The owner turns a small robot on with a slide switch that sits just inside its rear panel. This part is what the finger touches. Depths are from the panel's outer face, heights and widths from the middle of its opening.

Requirements:
- The panel is about 1.3 mm thick; its opening is 6.9 wide and 5.1 high.
- The switch's body begins at a depth of 2.95 mm. Its lever, 2 wide and 1.5 high, reaches out to 0.95 mm and is centred 0.6 mm above the middle.
- The lever travels 1 mm to each side.
- A circuit board lies 2.8 mm above the middle; a USB socket begins 6.6 mm to one side.
- No gap may show at either end of travel.
- Finger force only; 50,000 a year.

The cap is trapped between switch and panel, so it needs no fastening: a flange stays inside and a knob comes through the opening. It is moulded in ABS, with the knob in the cavity and the lever's socket on the core.

The flange is 10 x 5.5 x 1 mm. At 1 mm off centre a 9 mm flange would reach 3.5 mm the short way, just past the opening's 3.45 mm edge, but the play in the socket lets a finger push the cap 0.075 mm further. Such a flange would then reach only 3.425 mm, and a slit of 0.025 mm would show. At 10 mm the flange reaches 3.925 mm the short way, and 6.075 mm the long way, still 0.5 mm clear of the USB socket. It sits 0.1 mm low, which leaves 0.15 mm under the circuit board.

The knob is 4.3 x 4.7 mm, so it clears the opening by 0.225 mm at each end of travel, with the socket's play taken up. It stands 0.8 mm proud with chamfered edges, enough for a fingertip.

The socket is 0.15 mm larger than the lever each way and 2 mm deep. The lever enters by 1.75 mm and cannot push the cap against the panel.

CAD program (CadQuery, mm):

```python
"""Switch cap. The back of its flange at z = 0, the knob up; x and y as the rear panel is seen. It is trapped between switch and panel."""

import cadquery as cq

DRAFT = 1
GAP = 0.1  # the flange sits so far below the knob's middle
SLIP = 0.15
TUB_REAR = 44
BOARD_Z = 27
SWITCH_AT, CAP_SIZE, CAP_Z, CAP_OUT = (3.9, 38.8), (4.3, 4.7), 24.2, 0.8
CAP_FLANGE = (10, 5.5, 1)  # its width covers the opening at both ends of travel, with the socket's play taken up
SWITCH_BODY = (8.6, 4.5, 4.4)
SWITCH_LEVER = (2, 2, 1.5)
CAP_Y = SWITCH_AT[1] + SWITCH_BODY[1] / 2 + 0.25

length = TUB_REAR + CAP_OUT - CAP_Y
flange = cq.Workplane("XY").moveTo(0, -GAP).rect(*CAP_FLANGE[:2]).extrude(CAP_FLANGE[2])
knob = (
    cq.Workplane("XY")
    .workplane(offset=CAP_FLANGE[2])
    .rect(*CAP_SIZE)
    .extrude(length - CAP_FLANGE[2], taper=DRAFT)
    .faces(">Z")
    .edges()
    .chamfer(0.3)
)
lever = (
    cq.Workplane("XY")
    .moveTo(0, BOARD_Z - SWITCH_BODY[2] / 2 - CAP_Z)
    .rect(SWITCH_LEVER[0] + SLIP, SWITCH_LEVER[2] + SLIP)
    .extrude(SWITCH_LEVER[1])
)

result = flange.union(knob).cut(lever)
```
